Across the stern of a small boat, the hull's rim ends at Z 188 and the deck's begins at Z 190.2; a piece is needed inside to bridge that seam and guide the deck into place as it is lowered. Both skins are 3.6 mm ASA whose outer faces meet at X 0, Z 190 and lean 3° forward from there, one going down and one going up, with inner faces that stray by a little over 1 mm and run straight to Y ±302, where the corners begin to round. A following sea pushes the hull's rim inward with about 1 N per mm of width, the joint sees sun and salt water, and 12 boats are built a year.

The piece laps both skins, so its outer face has two bevels of 3° that meet at the knuckle, while its back is flat. That section is constant, so it can be sawn to length from a bevelled strip. ASA moves with the skins in the heat.

It spans Z 176 to 202, which gives about 12 mm of bond on each side of the seam. The part above the hull's rim leads the deck down. A 2 mm bond line separates it from the skins and takes up their error.

At the seam it is 3 mm thick. The rim's 1 N/mm acts over about 14 mm between the middles of the two bonds: 14 / (3² / 6) = 9 MPa, well within ASA's strength. It is 600 mm long and so ends just before the rounded corners.

The part in CadQuery (millimetres):

```python
"""Transom strip. Laps the seam across the stern"""

import math
import cadquery as cq

KNUCKLE = 190  # hull and deck are bonded at this level
SKIN = 3.6
DRAFT = 3  # degrees, of topsides and transom
GLUE = 2  # the bond line of all that is fitted to the inner face of a forming, which strays by more than 1
FLOOR = SKIN + GLUE  # from the skins' outer faces to the strip's, at the knuckle
LAP = dict(t=2, lip=1.77, low=176, high=202, aft=16, fore=1700)  # the strips that back the seam
TRANSOM_STRIP = dict(length=600, t=3)


def tan(degrees):
    return math.tan(math.radians(degrees))


transom_line = lambda wall: [(wall + abs(z - KNUCKLE) * tan(DRAFT), z) for z in (LAP["low"], KNUCKLE, LAP["high"])]
TRANSOM_STRIP_SECTION = [*transom_line(FLOOR), *((FLOOR + TRANSOM_STRIP["t"], LAP[end]) for end in ("high", "low"))]

result = cq.Workplane("XZ").polyline(TRANSOM_STRIP_SECTION).close().extrude(TRANSOM_STRIP["length"] / 2, both=True)
```
